A 5 mm agarose gel, about 200 x 100 mm and 100 g, is cast on this plate inside its tank and later lifted out on it by gloved fingers. Wells must be easy to see against it.

Heights are from the tank's bed, which is 200 x 100 mm and sunk 1 mm below the floor at each end. The plate's top should be level with that floor. Upright walls bound the long sides. Casting combs reach down to 2 mm and take up 40 mm to each side of the centreline. From 18 mm up, the comb frame's ledges overhang the long sides by 3 mm; the frame is lifted off with its combs before the plate goes in or out. Buffer stands to about 14.5 mm.

The plate must not block the current, which flows lengthwise. Freeing it takes about 2 N, and the gel may bend 3 mm at most. Agarose arrives at 60 °C; dilute bleach is used for cleaning. One per tank, 400 a year.

Black acrylic, 1 mm thick, fills the sunk bed to floor level and shows up the wells. It is laser-cut to 199.6 x 99.6 mm, 0.2 mm clear on every side.

Two tabs, 30 mm wide, are bent up hot at mid-length, one along each wall. They stand edge-on to the current. Reliefs 1.5 mm wide beside each tab let it bend without dragging the plate. The tabs are 17 mm high, 1 mm below the ledges. Their lips turn in 8 mm and end 41.5 mm from the centreline, clear of the combs. Under the lips there is 10 mm above a 5 mm gel for fingertips.

Lifted at the middle, each end overhangs 85 mm. With gel and plate at 0.0061 N/mm, it sags 0.0061 x 85⁴ / (8 x 3000 x 8.3) = 1.6 mm. That is the price of a thin plate; the limit leaves 1.4 mm for the sag across its width, which is to be tested.

CAD program (CadQuery, mm):

```python
"""Backing plate. The gel's tray: a tab stands along each wall, its lip turned in over the buffer."""

import cadquery as cq

GEL_L, GEL_W = 200, 100
PLAY = 0.2
BACKING_L, BACKING_W, BACKING_T, BACKING_R = GEL_L - 2 * PLAY, GEL_W - 2 * PLAY, 1, 1
TAB_W, TAB_H, TAB_Y, TAB_LIP, TAB_BEND, TAB_RELIEF = 30, 17, 49.5, 8, 1.5, 1.5  # two hooked tabs lift plate and gel
TAB_ROOT = TAB_Y - TAB_BEND - BACKING_T

UPRIGHT = (True, True, False)

notches = (
    cq.Workplane("XY")
    .rarray(1, BACKING_W, 1, 2)
    .rect(TAB_W + 2 * TAB_RELIEF, BACKING_W - 2 * TAB_ROOT)
    .extrude(BACKING_T)
)
plate = (
    cq.Workplane("XY")
    .box(BACKING_L, BACKING_W, BACKING_T, centered=UPRIGHT)
    .edges("|Z")
    .fillet(BACKING_R)
    .cut(notches)
)

inside = (
    cq.Workplane("XY", origin=(0, 0, BACKING_T))
    .box(TAB_W, 2 * (TAB_Y - BACKING_T), TAB_H - 2 * BACKING_T, centered=UPRIGHT)
    .edges("|X")
    .fillet(TAB_BEND)
)
opening = cq.Workplane("XY", origin=(0, 0, TAB_H)).box(TAB_W, 2 * (TAB_Y - TAB_LIP), TAB_H)
tabs = (
    cq.Workplane("XY")
    .box(TAB_W, 2 * TAB_Y, TAB_H, centered=UPRIGHT)
    .edges("|X")
    .fillet(TAB_BEND + BACKING_T)
    .cut(inside)
    .cut(opening)
)

result = plate.union(tabs).edges("|Z").edges(">Z").fillet(BACKING_R)
```
